In a countertop rice-sheeting machine, a removable roller cassette slides rearward on to two cross rods, which also hold the machine's side walls apart. Design the rod.

- Measured from mid-length, the walls' inner faces lie at ±134 mm. They are 3 mm sheet with a 5.5 mm hole on the rod's axis.
- The cassette's two plastic frames fill 90.5 to 100.5 mm on each side. Their slots are open to the rear, 9.1 mm high at the upper rod and 11 mm at the lower one.
- The rod must locate the frames sideways, and catch them when they arrive up to 3 mm off.
- Worst load: 125 N across the rod at each frame.
- Wet rice, daily washing.
- 1,000 a year.

The rod has to be a spacer, a support and a sideways guide at once, so I turn it in one piece from 16 mm bright 303 bar. It is 268 mm long, and its square ends set the distance between the walls. Each end is tapped M5, 12 mm deep, for a screw through the wall.

Two necks of 9 mm diameter fit the 9.1 mm slots. They run from 90.2 to 100.8 mm, which gives each frame 0.3 mm of play on either side. Cones at 45° lead from the full diameter down to the necks, so a frame that arrives 3 mm off slides into place.

The neck is the weakest section. With the ends taken as free to tilt, the stress is 125 × 38.5/71.6 = 67 MPa, well below the yield of 303. This stainless steel turns freely and stands the wet.

The part in CadQuery (millimetres):

```python
"""Tie rod."""

import math
import cadquery as cq

INNER = 134
FOOD = 90.5
CHEEK = 10
TIE = 16
TIE_NECK = 9
NECK_X = (FOOD - 0.3, FOOD + CHEEK + 0.3)


def turned(profile):
    """Revolves a half section of (radius, height) about the Z axis."""
    return cq.Workplane("XZ").polyline(profile).close().revolve(360, (0, 0, 0), (0, 1, 0))


def blind(d, z, depth):
    """Half section of a drilled hole that starts at z; a negative depth runs down."""
    return [(0, z), (d / 2, z), (d / 2, z + depth), (0, z + depth + math.copysign(0.18 * d, depth))]


(near, far), cone = NECK_X, (TIE - TIE_NECK) / 2
tie = cq.Workplane("XY").cylinder(2 * INNER, TIE / 2).faces("|Z").edges().chamfer(0.5)
for s in (-1, 1):  # the cassette's frames sit in these necks, and the cones lead them in
    tie = tie.cut(
        turned([(TIE_NECK / 2, s * near), (TIE / 2, s * (near - cone)), (TIE / 2, s * (far + cone)), (TIE_NECK / 2, s * far)])
    )
    tie = tie.cut(turned(blind(5, s * INNER, -s * 12)))

result = tie
```
